- Joins a robotic hand's printed nylon palm to its wrist coupling.
- Datum: the palm's flat rear face.
- Behind it: a coupling with a female 1/2-20 thread, 20 mm deep, that tightens against that face.
- Ahead of it, inside the palm: room of Ø24 mm to a depth of 10 mm, then Ø18 mm to 29 mm. The palm can be drilled from the side.
- Load: a knock of 100 N across the hand, 58 mm ahead of the datum.
- The coupling is screwed off and on again for a test stand, and the stud must not turn in the palm.
- Keep it light, since it rides at the end of an arm.
- Indoors; 5 a year.

The knock bends the stud most in the thread's relief, Ø10.8 mm, about 60 mm from the load: 6,050 N mm over 124 mm³ gives 49 MPa. Aluminium 6061-T6 yields near 276 MPa, so steel would only add mass. It is turned from bar.

The thread is 10.5 mm long, about 0.8 of its diameter. The 2.5 mm relief lets the coupling close on the palm's face.

Nylon is the weaker side, so the shank goes deep: Ø20 mm to 10 mm, then Ø16.5 mm to 27 mm. The bending presses on its seat with about 6 x 4,450 / (16.5 x 27²) = 2.2 MPa. The shank is bonded in, and the step stops it at its depth.

Glue alone should not take the torque of unscrewing. An M3 grub screw, in a tapped hole 5.5 mm from the face, keys the stud to the palm.

CAD program (CadQuery, mm):

```python
"""Palm stud. Bonded into the palm and keyed by the grub screw; z runs from the palm's face toward the fingers."""

import cadquery as cq

STUD_THREAD_D = 12.7
STUD_THREAD_L = 13
STUD_RELIEF = (10.8, 2.5)
STUD_STEPS, STUD_CHAMFER = [(20, 10), (16.5, 27)], 0.5  # diameters, and depths from the palm's face
GRUB_X = 5.5
GRUB_DEPTH = 5

stud = cq.Workplane("XY")
for diameter, depth in STUD_STEPS:
    stud = stud.union(cq.Workplane("XY").circle(diameter / 2).extrude(depth))

stud = (
    stud.faces(">Z").edges().chamfer(STUD_CHAMFER)
    .faces("<Z").workplane().circle(STUD_RELIEF[0] / 2).extrude(STUD_RELIEF[1])
    .faces("<Z").workplane().circle(STUD_THREAD_D / 2).extrude(STUD_THREAD_L - STUD_RELIEF[1])
    .faces("<Z").edges().chamfer(1)
)

grub = (
    cq.Workplane("XZ", origin=(0, STUD_STEPS[0][0] / 2, GRUB_X))
    .circle(1.5)
    .extrude(GRUB_DEPTH + 2.5)
)

result = stud.cut(grub)
```
